Lower half of a commode seat. It is joined to a polypropylene top shell, and together they carry the user. Heights are from the rear bar's axis, distances forward of it.

- Two round bars, 25.4 mm, at 0 and 380 mm, carry the seat. It turns about the rear one and must come off by hand.
- Top shell: 3.5 mm wall, top at 32 mm, flat rim at 16 mm. Ring 320 mm wide, reaching 400 mm forward, with a 182 mm wide tab over the rear bar.
- Opening about 200 × 240 mm, centred at 209 mm. Splashes must go into the bucket, whose rim top is at −2.7 mm, radius 144 mm, centred at 208 mm.
- Screw heads, 9.5 mm across and 2.75 mm high, stand on the rear bar 64 mm either side of centre, and on the front bar at 90 mm.
- Rails under the rear bar reach out to 71.5 mm each side.
- 1000 N on the seat; 20,000 a year.

The shell needs a floor to become a box, so I mould this in polypropylene too and hot-plate weld the two all round. A 2 mm tongue inside the rim locates them. With this part's rim at 16 mm too, the rims would meet just as the ribs touch the shell's roof, which leaves nothing to melt. So I mould my rim 1 mm higher, at 17 mm, round the opening as well, and ask the shell's designer to bring the shell's rim 1 mm down, to 15 mm. The ribs touch the roof when both have melted that far.

A flat floor resting on the bars gives a box 19 mm deep. Each side of the ring, about 60 mm wide, sees 500 × 380/4 = 47.5 N m, which is 17 MPa even with square corners, and polypropylene bears about 16 for hours at a time. Between the bars I drop the floor 10 mm into a trough: 29 mm deep, 9 MPa on the same sum. The rounded edges add to that, so the seat needs a load test. The skirt bends with the box, and its foot, 8 mm below the trough, is worse off: 12 MPa with square corners and about 14 with rounded ones. A trough 7 mm deep would leave about 18 there, which is too much. The trough still clears the bucket's rim by 5.4 mm. Under the full load at mid-span the ring sags about 6 mm (500 × 380³/(48 × 1300 MPa × 72,000 mm⁴)), and more over hours, so it can come to lean on that rim: the load test must be done with the bucket in place, and again without it, when the ring bears the whole load alone.

Two C-clamps, 17 mm wide, start at 73 mm, outside the rails. Their 21.5 mm mouths snap over the bar. Pockets 11 mm wide drop over the rear screw heads and centre the lowered seat to 0.75 mm each way. A skirt round the opening reaches 2 mm below the bucket's rim top.

The part in CadQuery (millimetres):

```python
"""Seat base."""

from math import asin, cos, degrees, radians, sin, tan
import cadquery as cq

TUBE_D = 25.4
TUBE_R = TUBE_D / 2
LEG_X = 240
LEG_Y = 190
RAIL_W = 15
RAIL_FRONT_X = 90
RAIL_REAR_X = 64
DRAFT = 1.5
RIB_DRAFT = 0.7
SEAT_FRONT, SEAT_ARCS = -400, ((190, 20), (114, 45), (328, 25), (340, 20), (52, 70))
SEAT_RIM, SEAT_TOP, SEAT_EDGE, SEAT_WALL = 16, 32, 14, 3.5
OPENING_FRONT, OPENING_ARCS = -329, ((90, 52), (139, 76), (90, 52))
TAB_W, TAB_BACK, TAB_BLEND = 182, 22.5, 10  # hinge tab
BASE_INSET, BASE_EDGE, TONGUE = 1, 2, 2  # a smooth base, hot-plate welded all round, closes the seat into a box that spans the cross bars
BASE_T, TONGUE_PLAY = SEAT_RIM - TUBE_R, 0.3
WELD_STOCK = 1  # the rim is moulded this much higher, for the hot plate to melt
TROUGH_DEEP, TROUGH_INSET, TROUGH_EDGE, TROUGH_DRAFT = 10, 3, 5, 20  # between the cross bars the base drops into a trough, which deepens the box
TROUGH_FRONT, TROUGH_BACK, TROUGH_RAMP = -368, -20, 15
SKIRT_T, SKIRT_FOOT = 3, -5  # splash skirt
POCKET_W, POCKET_L, POCKET_DEEP = 11, 21, 3.3  # over the heads of the rear rail screws, which centre the lowered seat so that its clamps swing past the rails' ends
RELIEF_D, RELIEF_DEEP = 15, 2.2  # in the base's edge, beside the heads of the front rail screws
RIB_T, SEAT_RIB_X, SEAT_RIB_Y = 2.2, (25, 75), -70  # ribs inside the tab
CLAMP_BORE, CLAMP_FLARE, CLAMP_FLOAT = TUBE_D + 0.3, 20, 1.5
JAW_T, JAW_TIP, JAW_MOUTH = 4.5, 16, 21.5  # the seat's C-clamps open downward
JAW_X = (RAIL_REAR_X + RAIL_W / 2 + CLAMP_FLOAT, TAB_W / 2 - 1)  # the rails' ends lie between them and locate the raised seat
SIDES = (-1, 1)


def walk(front, steps):
    """The points of tangent arcs (radius, angle) and straights (length, 0) from (0, front) on."""
    x, y, way = 0, front, 0
    path = []
    for size, angle in steps:
        points = [(x, y)]
        if angle:
            cx, cy = x - size * sin(way), y + size * cos(way)
            for turn in (way + radians(angle) / 2, way + radians(angle)):
                points.append((cx + size * sin(turn), cy - size * cos(turn)))
        else:
            points.append((x + size * cos(way), y + size * sin(way)))
        path.append(points)
        x, y = points[-1]
        way += radians(angle)
    return path


def outline(front, steps):
    """A symmetric wire of tangent arcs and straights, closed by a straight rear edge."""
    right = walk(front, steps)
    left = [[(-x, y) for x, y in reversed(points)] for points in reversed(right)]
    x, y = right[-1][-1]
    rear = [[(x, y), (-x, y)]] if x > 1 else []
    plan = cq.Workplane("XY").moveTo(0, front)
    for points in right + rear + left:
        if len(points) == 3:
            plan = plan.threePointArc(points[1], points[2])
        else:
            plan = plan.lineTo(*points[1])
    return plan.close().val()


def drafted(wire, z0, z1, angle):
    """The wire's face raised from z0 to z1, narrowing on its way."""
    return (
        cq.Workplane("XY", origin=(0, 0, z0))
        .add(wire.moved(cq.Location((0, 0, z0))))
        .toPending()
        .extrude(z1 - z0, taper=angle)
    )


def grown(wire, by):
    return wire.offset2D(by)[0]


def clamp_gap(mouth):
    """The bar's room in a clamp, and the mouth below it with its lead-in."""
    throat = -((CLAMP_BORE**2 - mouth**2) ** 0.5) / 2
    flare = mouth / 2 + TUBE_R * tan(radians(CLAMP_FLARE))
    return (
        cq.Workplane("YZ")
        .moveTo(-mouth / 2, throat)
        .threePointArc((0, CLAMP_BORE / 2), (mouth / 2, throat))
        .lineTo(flare, throat - TUBE_R)
        .lineTo(-flare, throat - TUBE_R)
        .close()
        .extrude(TAB_W, both=True)
    )


def jaw_gap():
    """In the seat's clamps; it is square above the bar, so that the jaws bend evenly."""
    width, height, corner = CLAMP_BORE + 0.1, TUBE_R + 3, 3
    square = (
        cq.Workplane("YZ")
        .moveTo(0, TUBE_R - height / 2)
        .rect(width - 2 * corner, height - 2 * corner)
        .offset2D(corner)
        .extrude(TAB_W, both=True)
    )
    return clamp_gap(JAW_MOUTH).union(square)


def seat_plan():
    """The seat's outline with its hinge tab, without the opening."""
    x, y = walk(SEAT_FRONT, SEAT_ARCS)[-1][-1]
    radius, angle = SEAT_ARCS[-1]
    corner = SEAT_EDGE + 2
    # the blend between the ring's last arc and the tab's side
    trim = asin((TAB_W / 2 + TAB_BLEND - x) / (radius + TAB_BLEND))
    blend_y = y - radius + (radius + TAB_BLEND) * cos(trim)
    tab = (
        (radius, angle - degrees(trim)),
        (-TAB_BLEND, degrees(trim) - 90),
        (TAB_BACK - corner - blend_y, 0),
        (corner, 90),
    )
    return outline(SEAT_FRONT, SEAT_ARCS[:-1] + tab)


def trough_body(inset):
    """The solid trough of the seat's base, set in from its skin; its floor ramps up toward both cross bars."""
    length = TROUGH_BACK - TROUGH_FRONT - 2 * inset * tan(radians(TROUGH_RAMP / 2))
    middle, top = (TROUGH_FRONT + TROUGH_BACK) / 2, TUBE_R + inset
    floor = length / 2 - TUBE_R / tan(radians(TROUGH_RAMP))
    ramps = (
        cq.Workplane("YZ")
        .polyline([
            (middle - length / 2, top),
            (middle - floor, top - TUBE_R),
            (middle + floor, top - TUBE_R),
            (middle + length / 2, top),
        ])
        .close()
        .extrude(LEG_X, both=True)
    )
    return (
        drafted(grown(seat_plan(), -TROUGH_INSET - inset), SEAT_RIM, TUBE_R - TROUGH_DEEP + inset, TROUGH_DRAFT)
        .faces("<Z")
        .edges()
        .fillet(TROUGH_EDGE - inset)
        .intersect(ramps)
    )


plan, opening = seat_plan(), outline(OPENING_FRONT, OPENING_ARCS)
roof, jaws = SEAT_TOP - SEAT_WALL, CLAMP_BORE / 2 + JAW_T
trough, room = trough_body(0), trough_body(BASE_T)

base = (
    drafted(grown(plan, -BASE_INSET), SEAT_RIM, TUBE_R, DRAFT)
    .faces("<Z")
    .edges()
    .fillet(BASE_EDGE)
    .union(trough)
    .cut(room)
    .union(drafted(grown(opening, BASE_T), SEAT_RIM - TROUGH_DEEP, SEAT_RIM + WELD_STOCK, DRAFT))  # the trough's inner wall
    .union(drafted(grown(opening, SKIRT_T + 0.1), TUBE_R, SKIRT_FOOT, DRAFT))
    .cut(drafted(opening, SEAT_RIM + WELD_STOCK, SKIRT_FOOT, DRAFT))
)

clamps = (
    cq.Workplane("XY", origin=(0, 0, SEAT_RIM))
    .pushPoints([(s * sum(JAW_X) / 2, 0) for s in SIDES])
    .rect(JAW_X[1] - JAW_X[0], 2 * jaws + 0.4)
    .extrude(-SEAT_RIM - JAW_TIP, taper=RIB_DRAFT)
    .faces("<Z")
    .edges("|X")
    .fillet(JAW_TIP - 2)
)
base = base.union(clamps).cut(jaw_gap())

rib_l = jaws + 0.5 - SEAT_RIB_Y
rib_points = [(s * x, SEAT_RIB_Y + rib_l / 2) for s in SIDES for x in SEAT_RIB_X]
ribs = (
    cq.Workplane("XY", origin=(0, 0, SEAT_RIM))
    .pushPoints(rib_points)
    .rect(RIB_T, rib_l)
    .extrude(roof - SEAT_RIM, taper=RIB_DRAFT)
)
rib_foot = 2 * TROUGH_DEEP * tan(radians(RIB_DRAFT))
trough_ribs = (
    cq.Workplane("XY", origin=(0, 0, SEAT_RIM - TROUGH_DEEP))
    .pushPoints(rib_points)
    .rect(RIB_T + rib_foot, rib_l + rib_foot)
    .extrude(TROUGH_DEEP, taper=RIB_DRAFT)
)
base = base.union(ribs).union(room.intersect(trough_ribs))


def pockets(wall):
    """The pockets over the rear rail screws, grown by a wall."""
    return (
        cq.Workplane("XY", origin=(0, 0, TUBE_R))
        .pushPoints([(s * RAIL_REAR_X, 0) for s in SIDES])
        .rect(POCKET_W + 2 * wall - 4, POCKET_L + 2 * wall - 4)
        .offset2D(2)
        .extrude(POCKET_DEEP + wall, taper=DRAFT)
    )


base = base.union(pockets(SEAT_RIM - TUBE_R)).cut(pockets(0))

reliefs = (
    cq.Workplane("XY", origin=(0, 0, TUBE_R))
    .pushPoints([(s * RAIL_FRONT_X, -2 * LEG_Y) for s in SIDES])
    .circle(RELIEF_D / 2)
    .extrude(RELIEF_DEEP, taper=DRAFT)
)
slope = (  # the ribs slope under the seat's rounded edge
    cq.Workplane("YZ")
    .polyline([(jaws + 1, SEAT_RIM + 1), (jaws + 1, SEAT_TOP), (jaws - SEAT_EDGE, SEAT_TOP)])
    .close()
    .extrude(TAB_W, both=True)
)
base = base.cut(reliefs).cut(slope)

tongue_top = SEAT_RIM + WELD_STOCK + TONGUE
rim = drafted(grown(plan, -BASE_INSET - 0.1), SEAT_RIM, SEAT_RIM + WELD_STOCK, DRAFT)  # it melts in welding
tongue = drafted(grown(plan, -SEAT_WALL - TONGUE_PLAY), SEAT_RIM, tongue_top, DRAFT)  # it locates the seat for welding
tongue = rim.union(tongue).cut(drafted(grown(plan, -SEAT_WALL - TONGUE), tongue_top, SEAT_RIM, DRAFT))

result = base.union(tongue)
```
